Turned by gloved hand or hook spanner, this nut presses a 19.05 mm tube onto the 30° nose of a sleeve inside it, with 630 N when first tight and 1,320 N at its stop. From the body's ring shoulder as datum, a right-hand 28x2 mm trapezoidal thread runs from 3.6 to 25.9 mm, where the socket ends; the nose narrows from 21.5 mm diameter at 27.9 mm to 16.3 mm at 32.4 mm, under about 1.35 mm of stretched tube wall; and a gauge ring has two nubs, 16 mm from the axis and up to 4.7 mm high, which the nut must flick 0.65 mm outward several times a turn once the joint is tight, and stops at 3.6 mm. Acid fumes and heat up to 150 °C surround it, neighbouring lines leave 45 mm across, and 20,000 are needed yearly.

PFA resists the fumes at 150 °C. A yearly 20,000 justify an injection mould with an unscrewing core for the thread.

Twelve tabs, 1.3 mm high, stand on the open rim and reach out to 16.65 mm, 0.65 mm past the nubs' inner faces. When they first touch the nubs, the 30° pressing face is 1.0 mm from the sleeve's nose, so it squeezes the 1.35 mm wall. At the stop it is still 1.9 mm clear of the socket's end and cannot bottom there.

The hole is 19.45 mm, 0.4 mm over the tube. The closed end is solid, 4.8 mm thick, and thickens by 1.8 mm toward the pressing face.

The threaded wall is 3.6 to 3.9 mm thick between ribs. At the stop it carries 1,320 N / 362 mm² = 3.6 MPa, about a quarter of PFA's yield at room temperature. At 150 °C yield falls to roughly 6 MPa, so the same load takes about 60% of it and the wall will creep. A hot joint should therefore be left at its first clicks, where 630 N gives 1.7 MPa, and a trial in that heat must still show that it stays tight. Twenty-four low ribs give glove and spanner their hold and bring the nut to 38 mm across.

The part in build123d (millimetres):

```python
"""Large nut.

z = 0 is the nut's open rim, and z rises toward its closed end.
With the nut at its stop, the rim lies 4.9 mm outward of the body's ring shoulder.
"""

from math import radians, tan
from types import SimpleNamespace
from build123d import *

DRAFT = 0.6
SLOPE = tan(radians(DRAFT))
EDGE = 0.4
RIBS, LONG_RIBS, TABS = 24, 8, 12
NUT_ROUND, RIB_SINK, RIB_SHORT = 1, 0.3, 0.2
HOLE_FLARE = 1.5
FACE_PROUD = 1.8  # the end thickens toward the pressing face
TAB_L, TAB_OFF, TAB_DRAFT, TAB_TURN = 2.2, 0.45, 2, 22.5
LARGE = SimpleNamespace(
    name="Large", leg=Plane((0, 0, 0), x_dir=(0, 0, 1), z_dir=(-1, 0, 0)),
    tube=19.05,  # takes 3/4 inch PFA tube, 19.05 x 15.87
    thread=28, pitch=2,  # maker's own stub trapezoidal thread, self-locking; drawn plain
    seat=27, collar=9, cone=0.8, waist_wall=1.4, bulge=1.4, face_w=1.6,
    neck_d=22, shoulder=22, ring_d=33, ring_turn=110, window=14, rise=1.1, flick=0.65, heel=40,
    nut_at=29, nut_turn=40, nut_d=38, nut_l=29.5,
    rib_l=18, rib_r=1.4, long_rib_r=1.2, tab_w=2.6, tab_h=1.3)
p = LARGE  # the sketch also needs p.hole_r = 9.725, p.face_r = 11.325, p.nut_depth = 24.7 and p.hole_at = 25.671

wall_r = p.nut_d / 2 - p.rib_r + RIB_SINK
with BuildPart() as part:
    # Cup, standing on its open rim
    with BuildSketch(Plane.XZ) as section:
        Polygon((p.thread / 2, 0), (wall_r, 0), (wall_r - p.nut_l * SLOPE, p.nut_l),
                (p.hole_r + (p.nut_l - p.hole_at) * tan(radians(HOLE_FLARE)), p.nut_l), (p.hole_r, p.hole_at),  # tube hole
                (p.face_r, p.nut_depth - FACE_PROUD),  # pressing face, sloped like the sleeve's nose
                (p.thread / 2, p.nut_depth), align=None)
        chamfer([section.vertices().group_by(Axis.Y)[end].sort_by(Axis.X)[0] for end in (0, -1)], EDGE)
        fillet(section.vertices().group_by(Axis.Y)[-1].sort_by(Axis.X)[-1], NUT_ROUND)
        fillet(section.vertices().filter_by_position(Axis.Y, p.nut_depth / 2, p.nut_l - 2 * NUT_ROUND), EDGE)
    revolve(axis=Axis.Z)
    # Ribs for the hook spanner; every third runs on, lower, to the closed end
    for count, length, radius in ((RIBS, p.rib_l, p.rib_r), (LONG_RIBS, p.nut_l - RIB_SHORT, p.long_rib_r)):
        with BuildPart(mode=Mode.PRIVATE) as rib:
            with BuildSketch(Plane.XZ) as half:
                Polygon((0, 0), (0, length), (length * SLOPE - radius, length), (-radius, 0), align=None)
                fillet(half.vertices().group_by(Axis.Y)[-1].sort_by(Axis.X)[0], EDGE)
            revolve(axis=Axis.Z)
        with PolarLocations(wall_r - RIB_SINK, count):
            add(rib.part)
    # Tabs, whose outer corners flick the nubs of the gauge ring
    with BuildSketch(-Plane.XY):
        with PolarLocations(p.thread / 2 + TAB_OFF + TAB_L / 2, TABS, TAB_TURN):
            Rectangle(TAB_L, p.tab_w)
    extrude(amount=p.tab_h, taper=TAB_DRAFT)

result = part.part
```
